- Job: hold the torch socket of a wire feeder on its drive plate, and pass 550 A into it at full duty.
- Datum: the plate's face, z = 0. The socket's round stem, 21.96 mm in diameter, runs parallel to it at z = 17, with 46 mm of plain length.
- The plate is 15 mm thick and has one M10 thread, 19 mm below the stem's axis. It stands on insulating posts, and may be live while the robot welds.
- The current comes by a cable lug with a flat palm, 31 mm wide, 4.5 thick, with a 10.5 mm hole. It may share that M10 screw.
- The robot's movements tug on the torch cable and so on the stem, which must neither slide nor turn.
- The socket is replaced in service, so its stem must come free with one hex key.
- Need: 300 a year.

Grip and current both want pressure all round the stem, so I use a slit block. A set screw would touch at one point and burn there.

The block is 25 mm along the stem, 60 high and 34 deep, which puts a 22 mm bore at z = 17 with 6 mm of metal before and behind. A 4 mm slit runs from the bore to the upper edge. Across it, 20 mm above the stem's axis, an M10 screw passes the front jaw and threads into the rear one. Even at 5 kN it holds 2 × 0.15 × 5,000 = 1.5 kN along the stem. Loosening it frees the stem while the block stays in place.

Below the stem, an 11 mm hole takes the long M10 screw that presses lug, block and plate together. Beside that hole the current has (25 − 11) × 34 = 476 mm², or 1.2 A/mm².

Brass conducts well enough and takes a good thread. The block is sawn from flat bar, then bored, slit, drilled and tapped.

CAD program (build123d, mm):

```python
"""Socket clamp. Its back is z = 0."""

from typing import NamedTuple
from build123d import *

CLEARANCE = {3: 3.4, 4: 4.5, 5: 5.5, 6: 6.6, 8: 9, 10: 11, 12: 13.5, 16: 17.5}
COUNTERBORE = {3: 6.5, 4: 8.5, 5: 9.5, 6: 11, 8: 15, 10: 18, 12: 20}
UP, DOWN = (Align.CENTER, Align.CENTER, Align.MIN), (Align.CENTER, Align.CENTER, Align.MAX)
MIDDLE = ((0, 0),)


class Bolts(NamedTuple):
    """A pattern of screws: the thread, and the places on the face that they enter."""
    m: int
    spots: tuple


def on_x(x, y=0, z=0, way=1):
    """A face across X that looks along way; its own x is the block's y."""
    return Plane((x, y, z), x_dir=(0, 1, 0), z_dir=(way, 0, 0)).location


def on_z(z, x=0, y=0, way=1):
    return Plane((x, y, z), x_dir=(1, 0, 0), z_dir=(0, 0, way)).location


def drill(at, d, depth, spots=MIDDLE):
    with Locations(*(at * Pos(s) for s in spots)):
        Cylinder(d / 2, depth, align=DOWN, mode=Mode.SUBTRACT)


def tap(at, bolts, depth):
    drill(at, bolts.m, depth, bolts.spots)


def clear(at, bolts, depth, sunk=0):
    """Clearance holes, counterbored by sunk."""
    drill(at, CLEARANCE[bolts.m], depth, bolts.spots)
    if sunk:
        drill(at, COUNTERBORE[bolts.m], sunk, bolts.spots)


DRIVE_Y = 17
STEM_D = 22
SOCKET_CLAMP = (25, 60, 2 * DRIVE_Y)
CLAMP_SLIT = 4
PINCH_SCREW = Bolts(10, ((0, 20),))
LUG_SCREW = Bolts(10, ((0, -19),))

(length, width, high), jaw = SOCKET_CLAMP, DRIVE_Y - CLAMP_SLIT / 2
with BuildPart() as clamp:
    Box(length, width, high, align=UP)
    drill(on_x(length / 2, z=DRIVE_Y), STEM_D, length)
    with Locations((0, width / 4, DRIVE_Y)):
        Box(length, width / 2, CLAMP_SLIT, mode=Mode.SUBTRACT)
    clear(on_z(high), LUG_SCREW, high)
    clear(on_z(high), PINCH_SCREW, jaw)
    tap(on_z(jaw), PINCH_SCREW, jaw)

result = clamp.part
```
